A tie rod on each side of a mower's lift ends in two clevises, and each clevis is joined to a crank. The joint needs a part that a fitter can put in and take out in the field with simple tools.

- Clevis: 16 mm wide, with an 8 mm slot and holes of 8 mm.
- Crank: 6 mm steel in that slot, with a hole of 8.4 mm.
- The crank swings by 80 degrees against the clevis.
- Should one rod take a 3 g bump alone, the joint carries 1.4 kN.
- It gets wet and is seldom greased.
- Four to a machine, 2,000 a year.

A headed pin with a standard E-clip comes out with a screwdriver, so that is the form.

The shank is 7.95 mm, which slides through the clevis's 8 mm holes without rattling. Under the head, 16.3 mm are plain: the clevis's 16 mm and 0.3 of play. Then comes the groove, 6 mm in diameter and 0.75 wide for the 0.7 mm clip, and 3 mm of tip to back it. The tip is chamfered by 0.8 mm to find the crank's hole. The head, 12 mm across and 3 thick, cannot pull through.

In double shear, 1.4 kN on 2 × 49.6 mm² is 14 MPa. Bending between the clevis's cheeks is about 700 N × 4.5 mm on 49 mm³, or 64 MPa. The groove lies outside the loaded length.

These stresses need no hardening. Free-cutting steel, turned from bar and zinc-plated, will do.

The part in CadQuery (millimetres):

```python
"""Clevis pin."""

import cadquery as cq

PIN_D = 7.95
PIN_HEAD = (12, 3)
PIN_TIP = 3
CLIP_GROOVE = (6, 0.75)
CLEVIS = 16

grip = CLEVIS + 0.3
tip = grip + CLIP_GROOVE[1] + PIN_TIP

head = cq.Workplane("XY").circle(PIN_HEAD[0] / 2).extrude(-PIN_HEAD[1])
groove = (
    cq.Workplane("XY", origin=(0, 0, grip))
    .circle(PIN_D)
    .circle(CLIP_GROOVE[0] / 2)
    .extrude(CLIP_GROOVE[1])
)
pin = (
    cq.Workplane("XY")
    .circle(PIN_D / 2)
    .extrude(tip)
    .faces(">Z")
    .edges()
    .chamfer(0.8)
    .union(head)
    .cut(groove)
)

result = pin
```
